- A drone's landing leg swings up and down on this piece, through 71° on every flight.
- It spans two upright cheeks, each 3 mm thick, whose inner faces are 36 mm apart. Each has a 4.5 mm hole on the pivot's axis for an M4 screw, 10 mm long, put in from outside.
- The leg's aluminium knuckle fills the space: 35.7 mm wide, with a reamed 8 mm bore.
- A hard landing puts 890 N across the pivot.
- Outdoors, with grit and damp grass, and no regular greasing.
- Make 4,000 a year.

The leg must turn freely while the cheeks are screwed up tight, so this piece is also the spacer. At 36 mm it is 0.3 mm longer than the knuckle, and the screws clamp the sleeve without pinching the leg.

I turn it from 303 stainless, which machines well and resists rust in wet grass. It is then ground to 7.95 mm for a running fit in the 8 mm bore. Spread evenly over the knuckle, 890 N is only about 3 MPa on the bearing surface. Bending between the cheeks gives about 80 MPa at the middle.

Each end has a blind M4 thread 9 mm deep, and the screw uses 7 mm of it. I do not tap right through: the middle stays solid, where the bending is highest. Both ends have a 0.4 mm chamfer, so the sleeve enters the reamed bore without scoring it.

The model, in FreeCAD:

```python
"""Pivot sleeve."""

from math import radians, tan

import FreeCAD as App
import Part
from FreeCAD import Vector

Z = Vector(0, 0, 1)


def slope(angle):
    return tan(radians(angle))


PITCH = {2.5: 0.45, 3: 0.5, 4: 0.7, 6: 1, 8: 1.25}
RUNNING = 0.05
LEAD_IN = 0.4
BEAM_W = 36
SLEEVE_D = 8


def hole(at, along, d, depth):
    """A hole to be cut: blind (tapped)."""
    return {"at": Vector(*at), "along": along, "d": d, "depth": depth}


def bore(piece, holes):
    """Cuts the holes out of the piece."""
    for h in holes:
        at, along = h["at"], h["along"]
        piece = piece.cut(Part.makeCylinder(h["d"] / 2, h["depth"], at, along))
        core, deep = (h["d"] - PITCH[h["d"]]) / 2, h["depth"] + 3 * PITCH[h["d"]]
        piece = piece.cut(Part.makeCylinder(core, deep, at, along))
        piece = piece.cut(Part.makeCone(core, 0, core * slope(31), at + along * deep, along))
    return piece.removeSplitter()


SLEEVE_THREAD = 9

sleeve = Part.makeCylinder((SLEEVE_D - RUNNING) / 2, BEAM_W)
sleeve = sleeve.makeChamfer(LEAD_IN, [e for e in sleeve.Edges if isinstance(e.Curve, Part.Circle)])
sleeve = bore(sleeve, [hole((0, 0, 0), Z, 4, SLEEVE_THREAD), hole((0, 0, BEAM_W), -Z, 4, SLEEVE_THREAD)])

result = sleeve
Part.show(result)
```
